Two fixed pins on a robot arm position a gripper each time it is picked up. This part receives one of them, and also lines up the two gripper pieces that it sits in.

Datum: the joint between those pieces, on the pin's axis.

- Arm's pin: 10 mm, needing a 10 H7 hole once everything is fitted; it enters from the plate's side.
- Rear plate: 13 mm thick, with a 16 mm reamed hole. Its outer face must touch the arm, so nothing may stand out of it.
- Coupling block: 18 mm reamed seat, 4.5 mm deep, on the other side of the joint.
- Sideways load: about 520 N in all.
- A pin that sticks must not drag the part out.
- Chips and coolant; frequent changes.
- Quantity: 300 a year, two to a gripper.

Wear in the bore shows directly as position error, so the bush is 100Cr6, turned with grinding stock, hardened through and ground inside and out.

It is pressed into the plate from the joint's side, with 0.03 mm of interference on 16 mm. The press closes the bore a little, so it is ground to 10.02 mm to end at 10 H7.

A collar 17.94 mm across and 4 mm long stays on the block's side. Once the joint is bolted, it is shut in between the two pieces and a sticking pin cannot pull the bush out. The same collar fits the block's 18 mm seat with 0.06 mm of play and so positions the plate.

The pressed part is 12.8 mm long, 0.2 mm less than the plate. A 0.5 mm chamfer at the bore's mouth leads the pin in.

The part in build123d (millimetres):

```python
"""Coupling bush."""

import math
from build123d import *

EDGE = 0.3
LEAD_IN = 0.5
LOCATOR_BORE = 10.02  # closes to 10 H7 for the arm's pins when the bush is pressed in
LOCATOR_D, LOCATOR_L, LOCATOR_PRESS = 16, 12.8, 0.03
SPIGOT_D, SPIGOT_L, SPIGOT_PLAY = 18, 4, 0.06  # the bush's collar: shut in between plate and block, it locates them


def half_section(*points):
    """The half section of a round shape about z, from points (radius, z)."""
    with BuildSketch(Plane.XZ) as section:
        with BuildLine():
            Polyline(*points, close=True)
        make_face()
    return section.sketch


def band(inner_d, outer_d, start, width):
    """The half section of a plain ring or groove."""
    return half_section((inner_d / 2, start), (outer_d / 2, start), (outer_d / 2, start + width), (inner_d / 2, start + width))


def rims(piece, *circles):
    """The round edges with these (diameter, z)."""
    return [edge for edge in piece.edges().filter_by(GeomType.CIRCLE)
            if any(math.dist((2 * edge.radius, edge.arc_center.Z), circle) < 1e-4 for circle in circles)]


seat, spigot = LOCATOR_D + LOCATOR_PRESS, SPIGOT_D - SPIGOT_PLAY
with BuildPart() as bush:
    revolve(band(LOCATOR_BORE, seat, 0, LOCATOR_L))
    revolve(band(LOCATOR_BORE, spigot, -SPIGOT_L, SPIGOT_L))
    chamfer(rims(bush, (spigot, -SPIGOT_L), (LOCATOR_BORE, LOCATOR_L)), LEAD_IN)
    chamfer(rims(bush, (seat, LOCATOR_L)), EDGE)

result = bush.part
```
